Tanks, generator, battery and pump are bolted down through the sprayer's deck bearers, which are hollow: 40 mm square tube with walls of only 2 or 3 mm. Tightening a bolt would dent them and the joint would then work loose.

We want something inside each bolt hole that takes the clamping force from face to face. The bolts are M8, class 8.8, and pull with about 16 kN when tight. The bearer is drilled to suit whatever you choose, right through both walls, and plates must lie flat on its top face. Water must not get into the bearer through the hole. A machine has 24 of these places, so 480 a year.

A plain sleeve does it: a length of mild steel tube, welded into the bearer at both faces. The welds hold it in place and close the bearer against water.

The bore is 9 mm, normal clearance for an M8 bolt. The outside is 15 mm, so the wall is 3 mm and the ring has 113 mm² of steel. Under 16 kN it is squeezed to about 140 MPa, well below the 235 MPa yield of S235. A 2 mm wall would reach about 230 MPa and leave no margin.

It is 40 mm long, the full height of the bearer, with square ends, so that after the welds are dressed flush a plate lies flat on it. Sawing stock tube to one length is all the work there is. At 480 a year I want no turning and no flange.

The part in build123d (millimetres):

```python
"""Crush tube M8."""

import math
from build123d import *

TUBE = 40
SMALL_TUBE = (25, 25, 1.6)
CRUSH = {6: 12, 8: 15, 10: 19}  # a crush tube, welded in and dressed flush, lines each bolt hole through a hollow section
V = Vector
X = V(1, 0, 0)
Z = V(0, 0, 1)


def face(point, normal):
    """A face that a tube butts on."""
    return V(point), V(normal).normalized()


class Member:
    """A sawn length of tube on the line a to b. flat: the way that points up on the saw; start, end: the faces that it butts on; holes: (point, way, d), right through, but in a round tube from the point on, through one wall."""

    def __init__(self, section, a, b, flat, start=None, end=None, holes=()):
        a, along = V(a), (V(b) - V(a)).normalized()
        faces = [start or face(a, along), end or face(b, along)]
        self.a, self.b = [a + along * ((p - a).dot(n) / along.dot(n)) for p, n in faces]
        self.plane = p = Plane(self.a, along, V(flat) - along * V(flat).dot(along))
        local = lambda v: V(v.dot(p.x_dir), v.dot(p.y_dir), v.dot(p.z_dir))
        self.section, self.length, self.place = section, (self.b - self.a).length, p.location
        self.cuts = [(math.degrees(math.atan(-n.Y / n.X)), math.degrees(math.atan(-n.Z / n.X))) for n in (local(n) for _, n in faces)]
        self.holes = [(local(V(point) - self.a), local(V(axis)), d) for point, axis, d in holes]

    def side(self, across):
        """The face of this tube that looks along its own +y (1) or -y (-1)."""
        return face(self.a + self.plane.y_dir * (across * self.section[0] / 2), self.plane.y_dir)

    def mitres(self, hand=1):
        return [(mitre, hand * bevel) for mitre, bevel in self.cuts]


def rods(spans, mode=Mode.ADD):
    """Round bars, each (from, to, d)."""
    add([Solid.make_cylinder(d / 2, (V(b) - V(a)).length, Plane(V(a), z_dir=V(b) - V(a))) for a, b, d in spans], mode=mode)


def bores(spans):
    rods(spans, Mode.SUBTRACT)


def outline(points):
    """A face through corners (x, y) or (x, y, radius)."""
    with BuildSketch() as sketch:
        Polygon(*[tuple(p)[:2] for p in points], align=None)
        for x, y, r in (p for p in points if isinstance(p, tuple) and len(p) > 2):
            fillet(min(sketch.vertices(), key=lambda v: math.hypot(v.X - x, v.Y - y)), r)
    return sketch.sketch


def section(profile):
    """Half a section (radius, z), to be revolved about z."""
    return Plane.XZ * outline(profile).face()


POST = SMALL_TUBE[0]
CRUSH_M6, CRUSH_M8, CRUSH_M10, HOOP_CRUSH = [Member((CRUSH[d], None, (CRUSH[d] - d - 1) / 2), (0, 0, 0), X * length, Z) for d, length in ((6, TUBE), (8, TUBE), (10, TUBE), (6, POST))]


def across(member, y, *ys):
    """Copies of a member that is drawn at y, at each of ys on both sides."""
    return [Pos(0, s * other - y, 0) * member.place for s in (-1, 1) for other in ys]


member = CRUSH_M8
hand = 1

w, h, wall = member.section
with BuildPart() as tube:
    with BuildSketch(Plane.YZ.offset(-2 * w)):
        if h:
            RectangleRounded(w, h, 2 * wall)
            RectangleRounded(w - 2 * wall, h - 2 * wall, wall, mode=Mode.SUBTRACT)
        else:
            Circle(w / 2)
            Circle(w / 2 - wall, mode=Mode.SUBTRACT)
    extrude(amount=member.length + 4 * w)
    for x, keep, (mitre, bevel) in zip((0, member.length), (Keep.TOP, Keep.BOTTOM), member.mitres(hand)):
        split(bisect_by=Plane((x, 0, 0), z_dir=(1, -math.tan(math.radians(mitre)), -math.tan(math.radians(bevel)))), keep=keep)
    if member.holes:
        bores([(point - axis * (w if h else 0), point + axis * w, d) for point, axis, d in member.holes])

result = tube.part
```
